- One sheet of a servomotor's 35 mm stator stack: 0.85 N m rated at 2,000 rpm, 1.8 N m for a second at up to 1,200 rpm.
- Datum: the motor's axis.
- Rotor: ten poles, 30.3 mm over its sleeve.
- Case: aluminium, 56 mm bore ±0.015, fitted hot. It must still grip at 85 °C and lead the heat away.
- Winding: three phases of four coils, one coil to a tooth, 26 turns of 0.71 mm wire, laid by a needle through the slot's mouth.
- End formers: three 1.45 mm pegs on a 51.2 mm circle at 0°, 90° and 180°, in line with teeth.
- The stack must be clocked to the case by a fixture pin at 270°.
- 210,000 sheets a year.

Ten poles at 2,000 rpm mean 167 Hz in the iron, for which 0.5 mm sheet of M400-50A is fine enough. Seventy sheets make the 35 mm. At 210,000 a year a progressive die pays, and strip with bonding varnish saves welds or rivets across the stack.

The bore is 31 mm, which leaves 0.35 mm to the rotor. Twelve teeth, 4.4 mm wide, end in shoes with 2 mm mouths for the needle. The yoke is 2.7 mm, more than half a tooth, because each tooth's flux splits two ways there.

The outside is 56.09 mm. The tolerances of sheet and bore can take 0.045 mm of that interference, and the aluminium's extra growth at 85 °C about 0.04 mm. It stays just tight.

The three 1.6 mm peg holes sit behind teeth, where there is most iron. Their uneven spacing lets a former fit one way only. A half-round notch at 270° meets the fixture's pin.

The model, in CadQuery:

```python
"""Stator lamination. Its notch clocks the stator on the shrinking fixture; its peg holes are so spaced that a former fits one way only."""

from math import asin, cos, degrees, radians, sin
import cadquery as cq

SLOTS, STATOR_D, STATOR_BORE, YOKE_D, SHOE_D, TOOTH_W, SLOT_MOUTH, SLOT_R = 12, 56, 31, 50.6, 33.6, 4.4, 2, 0.5
SHEET_T = 0.5
SHRINK = 0.09
MARK_D = 2
PEG_D = 1.6
PEG_PCD = 51.2
PEG_ANGLES = (0, 90, 180)


def polar(r, angle):
    return r * cos(radians(angle)), r * sin(radians(angle))


def stator(outside, bore, tooth, mouth):
    """Yoke, teeth and shoes; the first tooth lies on X."""
    pitch = 360 / SLOTS
    yoke_a = degrees(asin(tooth / YOKE_D))
    shoe_a = degrees(asin(tooth / SHOE_D))
    slot = (
        cq.Workplane("XY")
        .moveTo(*polar(SHOE_D / 2, shoe_a))
        .lineTo(*polar(YOKE_D / 2, yoke_a))
        .threePointArc(polar(YOKE_D / 2, pitch / 2), polar(YOKE_D / 2, pitch - yoke_a))
        .lineTo(*polar(SHOE_D / 2, pitch - shoe_a))
        .threePointArc(polar(SHOE_D / 2, pitch / 2), polar(SHOE_D / 2, shoe_a))
        .close()
        .extrude(SHEET_T)
        .edges("|Z")
        .fillet(SLOT_R)
    )
    gap = (
        cq.Workplane("XY")
        .center(SHOE_D / 2, 0)
        .rect(SHOE_D - bore + 2, mouth)
        .extrude(SHEET_T)
        .rotate((0, 0, 0), (0, 0, 1), pitch / 2)
    )
    slot = slot.union(gap)
    yoke = cq.Workplane("XY").circle(outside / 2).circle(bore / 2).extrude(SHEET_T)
    for k in range(SLOTS):
        yoke = yoke.cut(slot.rotate((0, 0, 0), (0, 0, 1), pitch * k))
    return yoke


PEGS = [polar(PEG_PCD / 2, a) for a in PEG_ANGLES]
MARK = (0, -STATOR_D / 2)

pegs = cq.Workplane("XY").pushPoints(PEGS).circle(PEG_D / 2).extrude(SHEET_T)
mark = cq.Workplane("XY").pushPoints([MARK]).circle(MARK_D / 2).extrude(SHEET_T)

result = stator(STATOR_D + SHRINK, STATOR_BORE, TOOTH_W, SLOT_MOUTH).cut(pegs).cut(mark)
```
